A gripper is opened and shut by a nut on a screw; I need the screw. Datum: the rear face of its bearing, z forward.

- Bearing: 8 mm bore, z = 0 to 11, takes thrust both ways. The housing ahead of it is bored 17 mm.
- Drive gear: 6 mm bore, z = −14 to 0, with a set screw. Behind it is a 14 mm bore, free back to z = −28.
- Nut: brass, tapped M8, 14 mm long. Its middle travels from z = 49.7 to 64.9.
- Front support: a plain 6.2 mm bore from z = 78 to 92.

Gripping pulls the screw forward with 480 N, and 1,700 N at stall. The grip must hold with the power off. The gripper is bare to rain and sand. One a year.

M8 × 1.25 climbs at only about 3°, less than its friction angle, so the thread holds the grip by itself.

All parts are clamped in one stack. A 10 mm collar in front of the bearing is the stop, and the M6 nut on the tail presses gear and inner ring against it. The 8 mm seat starts at z = 0.3, just inside the ring, so the gear bears on the ring and not on the screw.

Gripping pulls through that tail: 1,700 N on M6's 20 mm² is 85 MPa, fine for 303 stainless, which also needs no plating on its thread.

The M8 thread runs from z = 41 to 77. The nut covers 42.7 to 71.9, so it never runs off. The nose is turned to 5.96 mm for the front support and ends at z = 89.

At 112 mm long the shank would bend under the tool, so it is turned on a centre.

The model, in CadQuery:

```python
"""Lead screw, z forward. The bearing's rear face, z = 0 in the brief, lies at z = 161 here."""

import cadquery as cq

SCREW_BEARING_Z, LEAD_COLLAR = 161, (172, 198)
LEAD_THREAD = (202, 238)
LEAD_TAIL_THREAD = (138, 147.5)
LEAD_SCREW = [
    (0, LEAD_TAIL_THREAD[0]),
    (2.995 - 0.6, LEAD_TAIL_THREAD[0]),
    (2.995, LEAD_TAIL_THREAD[0] + 0.6),
    (2.995, SCREW_BEARING_Z + 0.3),
    (4 - 0.3, SCREW_BEARING_Z + 0.3),
    (4, SCREW_BEARING_Z + 0.3 + 0.3),
    (4, LEAD_COLLAR[0]),
    (5, LEAD_COLLAR[0]),
    (5, LEAD_COLLAR[1]),
    (4, LEAD_COLLAR[1] + 1),
    (4, LEAD_THREAD[1] - 1),
    (2.98, LEAD_THREAD[1]),
    (2.98, 250 - 0.5),
    (2.98 - 0.5, 250),
    (0, 250),
]

# M8, with an M6 tail
result = cq.Workplane("XZ").polyline(LEAD_SCREW).close().revolve(360, (0, 0, 0), (0, 1, 0))
```
